A lid is wanted for the back of a robot's left hand, over six small drives and their controller. The hand's open side is a flat rim, 71 mm long from wrist end to knuckle end. It is 88 mm wide 20 mm from the knuckle end and 75 mm wide 49 mm from it, and narrows on toward the wrist. Past both ends of the rim the hand keeps its full rounded section, which stands 11 mm above the rim at the knuckle end and 15 mm at the wrist end. A connector stands 1.6 mm above the rim. Two holes for 2.9 mm tapping screws lie 30 mm to either side of the middle, 37 mm from the knuckle end on the thumb's side and 43 mm on the other. The lid meets racks and totes first, so it is often scuffed, and the depot must change it without touching the drives. It must match the robot's colour. 100 are needed a year.

As the lid only keeps knocks and fingers off the drives, it is a thin shell: 2 mm of PA12, domed to carry on the hand's rounded shape, and 11 mm high at the knuckle end and 15 mm at the wrist end. The dome stiffens it and leaves ample room over the connector.

It is 70.4 mm long, so 0.3 mm stay free at each end for printing and paint. Two posts of 8 mm reach down to the rim at the screw holes. The heads are sunk to 2.5 mm above the rim, where a rack can't catch them, and the posts carry the clamping force so that the shell isn't bent.

Two screws are all that holds it, and nothing is wired or bonded to it, so a scuffed lid is changed in place. Powder printing needs no tool for 100 a year and makes the posts and sunk holes in one go. The outside is filled, sanded and painted.

CAD program (build123d, mm):

```python
"""Left hand back. The origin is the wrist joint: +X points out of the back of the hand, -Y to the thumb's side and -Z to the knuckles.
The hand's rim lies at x = 5, and its knuckle end at z = -115."""

import math
from bisect import bisect
from functools import cache
from itertools import accumulate
from build123d import *

CLEARANCE = {2: 2.4, 2.5: 2.9, 3: 3.4, 4: 4.5, 5: 5.5, 6: 6.6, 8: 9, 12: 13.5}
HEAD = {2: 3.8, 2.5: 4.5, 3: 5.5, 4: 7, 5: 8.5, 6: 10, 8: 13}  # ISO 4762; the 2.9 mm tapping screws have heads like an M3's, and use its holes
X, Y, Z = Vector(1, 0, 0), Vector(0, 1, 0), Vector(0, 0, 1)
ADD, CUT, KEEP = Mode.ADD, Mode.SUBTRACT, Mode.INTERSECT
BOTH = (1, -1)


def outline(corners):
    """A sketch through corners (u, v), or (u, v, radius) where they are rounded."""
    with BuildSketch() as sketch:
        Polygon(*[c[:2] for c in corners], align=None)
        for u, v, radius in (c for c in corners if len(c) > 2):
            fillet(sketch.vertices().sort_by_distance((u, v, 0))[0], radius)
    return sketch.sketch


def oblong(u0, u1, v0, v1, radius=0):
    rounding = (radius,) if radius else ()
    return outline([(u, v, *rounding) for u, v in ((u0, v0), (u1, v0), (u1, v1), (u0, v1))])


def slab(axis, sketch, start, end, mode=ADD):
    """Extrudes a sketch along an axis. Its (u, v) are (y, z) along X, (x, z) along Y and (x, y) along Z."""
    plane = Plane.YZ.offset(start) if axis == X else Plane.XZ.offset(-start) if axis == Y else Plane.XY.offset(start)
    extrude(plane * sketch, amount=abs(end - start), dir=axis * math.copysign(1, end - start), mode=mode, clean=mode == ADD)


def block(x0, x1, y0, y1, z0, z1, mode=ADD):
    slab(Z, oblong(x0, x1, y0, y1), z0, z1, mode)


def spot(axis, uv, level):
    u, v = uv
    return Vector(level, u, v) if axis == X else Vector(u, level, v) if axis == Y else Vector(u, v, level)


def posts(axis, places, d, start, end, mode=ADD):
    """Round bosses along an axis."""
    way = axis * math.copysign(1, end - start)
    add([Solid.make_cylinder(d / 2, abs(end - start), Plane(spot(axis, p, start), z_dir=way)) for p in places], mode=mode, clean=mode == ADD)


def holes(axis, places, d, start, end):
    posts(axis, places, d, start, end, CUT)


def counterbored(axis, places, m, start, seat, end):
    holes(axis, places, HEAD[m] + 1, start, seat)
    holes(axis, places, CLEARANCE[m], start, end)


FRAMES = {"upright": Plane((0, 0, 0), x_dir=Z, z_dir=Y),  # z, x, y
          "sideways": Plane((0, 0, 0), x_dir=Z, z_dir=X),  # z, -y, x
          "lengthwise": Plane((0, 0, 0), x_dir=Y, z_dir=Z)}  # y, -x, z
CREST = math.tan(math.radians(2.5))  # each half leaves its widest line with this draft


def section(x, y0, y1, z0, z1, n, mid):
    """The outline at x: y0 to y1 wide at height mid, z0 to z1 high. n: 2 is an ellipse, 6 nearly square."""
    y, half, edges = (y0 + y1) / 2, (y1 - y0) / 2, []
    for high in (z1 - mid, z0 - mid):
        turns = [k * math.pi / 400 for k in range(401)]
        rise = [math.sin(t) ** (2 / n) if 0 < k < 400 else 0 for k, t in enumerate(turns)]
        fine = [Vector(x, y + (half - CREST * abs(high) * r) * math.copysign(abs(math.cos(t)) ** (2 / n), math.cos(t)), mid + high * r) for t, r in zip(turns, rise)]
        run = [0, *accumulate((b - a).length for a, b in zip(fine, fine[1:]))]
        spots = [(bisect(run, s := run[-1] * k / 12) - 1, s) for k in range(1, 12)]
        points = [fine[0], *(fine[i] + (fine[i + 1] - fine[i]) * ((s - run[i]) / (run[i + 1] - run[i])) for i, s in spots), fine[-1]]
        ways = [(Z * math.copysign(1, way * high) - Y * CREST) * run[-1] / 12 for way in BOTH]
        edges.append(Edge.make_spline(points, ways, parameters=list(range(13)), scale=False))
    return Wire(edges)


def even(rows):
    """Rows at even steps, on curves that pass through the given ones and never overshoot them."""
    steps = [math.hypot(b[0] - a[0], max(abs(v - u) for u, v in zip(a[1:5], b[1:5]))) for a, b in zip(rows, rows[1:])]
    rates = [[(v - u) / h for u, v in zip(a, b)] for a, b, h in zip(rows, rows[1:], steps)]
    slopes = [rates[0], *([2 * p * q / (p + q) if p * q > 0 else 0 for p, q in zip(a, b)] for a, b in zip(rates, rates[1:])), rates[-1]]
    out, count = [], min(max(round(sum(steps) / 22), 14), 28)
    for i in range(count):
        s, k = i * sum(steps) / (count - 1), 0
        while k < len(steps) - 1 and s > steps[k]:
            s, k = s - steps[k], k + 1
        t, h = s / steps[k], steps[k]
        out.append([(1 + 2 * t) * (1 - t) ** 2 * a + t * (1 - t) ** 2 * h * p + t * t * (3 - 2 * t) * b + t * t * (t - 1) * h * q
                    for a, b, p, q in zip(rows[k], rows[k + 1], slopes[k], slopes[k + 1])])
    return out


@cache
def body(rows, wall=0.0, shut=(False, False), frame="upright"):
    """A smooth solid through rows. With a wall: the room inside it, which runs out past each end that isn't shut."""
    rows = even([(*r[:6], r[6] if len(r) > 6 else (r[3] + r[4]) / 2) for r in rows])
    if wall:
        near = [(rows[max(k - 1, 0)], rows[min(k + 1, len(rows) - 1)]) for k in range(len(rows))]
        rows = [[r[0], *(r[i] + wall * min(math.hypot(1, (b[i] - a[i]) / (b[0] - a[0])), 5) * (1 if i % 2 else -1) for i in range(1, 5)), *r[5:]]
                for r, (a, b) in zip(rows, near)]
        for way, closed in zip(BOTH, shut):
            rows = rows[::way]
            end = rows[0][0] + way * (wall if closed else -0.3)
            k = next(k for k, r in enumerate(rows) if k and way * (r[0] - end) > 1)
            t = (end - rows[k - 1][0]) / (rows[k][0] - rows[k - 1][0])
            rows = [[u + t * (v - u) for u, v in zip(rows[k - 1], rows[k])], *rows[k:]][::way]
        rows = even(rows)
    return Solid.make_loft([FRAMES[frame] * section(*r) for r in rows])


HAND_SENSOR = 12
WRIST_BASE = -24
PALM_TOP = WRIST_BASE - HAND_SENSOR
PALM_ROWS = ((-119, -17, 16, -43, 43, 5), (-95, -18, 17, -44, 44, 4.5), (-66, -18, 19, -38, 37, 4.2), (PALM_TOP, -20, 20, -23, 23, 3.4))
PALM_SPLIT = 5
FINGER_DRIVES = [((-25 + 18 * k, -108), Y, Z) for k in range(4)] + [((-14, -57), -Z, Y), ((-14, -69.5), Z, Y)]
DRIVE_X = -6
HAND_SCREWS = [(-30, -78), (30, -72)]


@cache
def hand_hollow():
    with BuildPart() as room:
        add(body(PALM_ROWS, 2, (True, True)))
        block(-30, DRIVE_X - 6, -50, 50, -130, PALM_TOP - 10, CUT)
        block(-30, DRIVE_X - 2, -50, 50, -130, FINGER_DRIVES[0][0][1] - 6, CUT)  # a ledge in the palm, which is no part of this lid
        block(-30, 30, -50, 50, PALM_TOP - 3, PALM_TOP, CUT)
        holes(X, HAND_SCREWS, 8, -30, 30)
    with BuildPart() as part:
        add(body(PALM_ROWS))
        add(room.part, mode=CUT)
    return part.part


@cache
def make_hand_back():
    with BuildPart() as part:
        add(hand_hollow())
        block(PALM_SPLIT, 30, -50, 50, -114.7, PALM_TOP - 8.3, KEEP)
        counterbored(X, HAND_SCREWS, 3, 30, PALM_SPLIT + 2.5, PALM_SPLIT)
    return part.part


result = make_hand_back()
```
